This is the spine of a robot-held screwdriver: its rail, cylinder bracket and end stop bolt to it. Take the tool flange's axis as datum, with heights along the slide. Behind it is an adapter with M5 threads, 10 mm deep, at ±24 mm across and ±30 mm in height. In front lies a linear rail, 15 mm wide, from −158 to +122 mm, with seven M3 screws 40 mm apart, the first at −138. Blocks 40 mm wide run along the rail, 14 mm clear of the front. A cylinder bracket bolts to the front with M4 threads at ±20 mm, height +139, and its top is at +154. An end stop does so at ±16 mm, −165, and its foot is at −170. The cylinder pushes 120 N, 38 mm in front. Machine builders want to fix sensors along one edge. 1,000 a year, for a tool whose weight counts.

The rail needs one flat, stiff seat, and screws enter from both faces. I mill it from 6061 plate and anodise it black.

It is 324 mm long, from the end stop's foot to the bracket's top, and 60 mm wide, which leaves room for the M5 heads outside the rail. It weighs about 0.62 kg. At 12 mm thick, the cylinder's push bends it with 120 N × 44 mm = 5.3 N m, or 3.7 MPa between the holes, so strength has plenty in hand.

The thickness also hides the screws. The M5 heads sink 5.5 mm into the front, clear of the moving blocks, and leave 6.5 mm to clamp. The M4 heads for bracket and stop sink 4.5 mm into the back. The M3 rail threads go right through.

Seven spare M3 threads, 5.8 mm deep to take 5 mm of screw, run along one edge for sensors. The outline and counterbores get 0.3 mm chamfers on the mill, as people handle the tool.

CAD program (build123d, mm):

```python
"""Back plate."""

import math
from dataclasses import dataclass
from build123d import *

PITCH = {2.5: 0.45, 3: 0.5, 4: 0.7, 5: 0.8, 6: 1, 8: 1.25}
CLEARANCE = {2.5: 2.9, 3: 3.4, 4: 4.5, 5: 5.5, 6: 6.6, 8: 9}
HEAD = {2.5: 4.5, 3: 5.5, 4: 7, 5: 8.5, 6: 10, 8: 13}
DRILL_POINT = 140


def tan(angle):
    return math.tan(math.radians(angle))


TOOL_PLATE = 10
BACK_THICKNESS, BACK_WIDTH, BACK_FOOT, BACK_TOP = 12, 60, -170, 154
EDGE_BREAK = 0.3  # round the back plate's faces and counterbores
SENSOR_HOLES = (-123, -109, -62, -48, 44, 58, 99)  # spare threads in the back plate's edge
RAIL_X, RAIL_FOOT, RAIL_LENGTH, RAIL_PITCH = TOOL_PLATE + BACK_THICKNESS, -158, 280, 40


def grid_of(xs, ys):
    return [(x, y) for x in xs for y in ys]


@dataclass
class Holes:
    """Like holes in one face, whose normal points out of the metal. kind: drill, tap, ream or flat (a flat floor)."""
    face: Plane
    spots: list
    d: float
    depth: float
    kind: str = "drill"
    through: bool = False
    counterbore: tuple = None
    countersink: float = 0
    fine: float = 0

    def __post_init__(self):
        self.pitch = (self.fine or PITCH[self.d]) if self.kind == "tap" else 0
        self.core = round(self.d - 0.2, 1) if self.kind == "ream" else round(self.d - self.pitch, 2)
        self.drilled = self.depth + (0 if self.through else {"tap": 1.6 * self.pitch, "ream": 0.6}.get(self.kind, 0))
        self.point = 0 if self.kind == "flat" else self.core / 2 / tan(DRILL_POINT / 2)
        self.mouths = [self.face.from_local_coords(spot) for spot in self.spots]


def tapped(face, spots, thread, engaged):
    return Holes(face, spots, thread, engaged + 1.6 * PITCH[thread], "tap")


def cleared(face, spots, thread, length, sunk=0, edge=0):
    """edge: the chamfer at the counterbore's mouth."""
    wide = HEAD[thread] + 0.5
    return Holes(face, spots, CLEARANCE[thread], length, through=True, counterbore=(wide, sunk) if sunk else None, countersink=edge and wide + 2 * edge)


def half_section(points):
    """A sketch in XZ through (radius, z); a third number is the radius of the arc that ends there, positive if clockwise."""
    with BuildSketch(Plane.XZ) as sketch:
        with BuildLine():
            for a, b in zip(points, points[1:] + points[:1]):
                if len(b) == 3:
                    RadiusArc(a[:2], b[:2], b[2])
                elif math.dist(a[:2], b) > 1e-6:
                    Line(a[:2], b)
        make_face()
    return sketch.sketch


def steps(z, *lands):
    """Corners of a stepped round face that starts at z; each land is (diameter, the z where it ends)."""
    corners = []
    for d, end in lands:
        corners += [(d / 2, z), (d / 2, end)]
        z = end
    return corners


def hole_shape(holes):
    side = [(holes.d / 2, 0)]
    if holes.counterbore:
        side = steps(0, (holes.counterbore[0], -holes.counterbore[1])) + [(holes.d / 2, -holes.counterbore[1])]
    if holes.countersink:
        mouth = side[0][0]
        side[:1] = [(holes.countersink / 2, 0), (mouth, mouth - holes.countersink / 2)]
    side.append((holes.d / 2, -holes.depth))
    if holes.drilled > holes.depth:
        side += steps(-holes.depth, (holes.core, -holes.drilled))
    with BuildPart() as hole:
        revolve(half_section([(0, 0), *side, (0, -holes.drilled - (0 if holes.through else holes.point))]), Axis.Z)
    return hole.part


def drill(groups):
    """Cuts the holes into the part that is being built."""
    for holes in groups:
        shape = hole_shape(holes)
        add([holes.face.location * Pos(*spot) * shape for spot in holes.spots], mode=Mode.SUBTRACT)


def front(x):
    return Plane.YZ.offset(x)


def back(x):
    return Plane((x, 0, 0), x_dir=(0, -1, 0), z_dir=(-1, 0, 0))


ADAPTER_SCREWS = grid_of((-24, 24), (-30, 30))
RAIL_SCREWS = [(0, RAIL_FOOT + RAIL_PITCH * (k + 0.5)) for k in range(RAIL_LENGTH // RAIL_PITCH)]
BRACKET_SCREWS = grid_of((-20, 20), [BACK_TOP - 1.5 * TOOL_PLATE])
STOP_SCREWS = grid_of((-16, 16), [BACK_FOOT + TOOL_PLATE / 2])


def back_plate_holes():
    spare = Plane((TOOL_PLATE + BACK_THICKNESS / 2, -BACK_WIDTH / 2, 0), x_dir=(0, 0, 1), z_dir=(0, -1, 0))
    return [cleared(front(RAIL_X), ADAPTER_SCREWS, 5, BACK_THICKNESS, sunk=5.5, edge=EDGE_BREAK), Holes(front(RAIL_X), RAIL_SCREWS, 3, BACK_THICKNESS, "tap", through=True),
            cleared(back(TOOL_PLATE), BRACKET_SCREWS + STOP_SCREWS, 4, BACK_THICKNESS, sunk=4.5, edge=EDGE_BREAK), tapped(spare, [(z, 0) for z in SENSOR_HOLES], 3, 5)]


with BuildPart() as plate:
    with BuildSketch(front(TOOL_PLATE)):
        with Locations((0, (BACK_FOOT + BACK_TOP) / 2)):
            RectangleRounded(BACK_WIDTH, BACK_TOP - BACK_FOOT, 1)
    extrude(amount=BACK_THICKNESS)
    chamfer(plate.faces().filter_by(Axis.X).edges(), EDGE_BREAK)
    drill(back_plate_holes())

result = plate.part
```
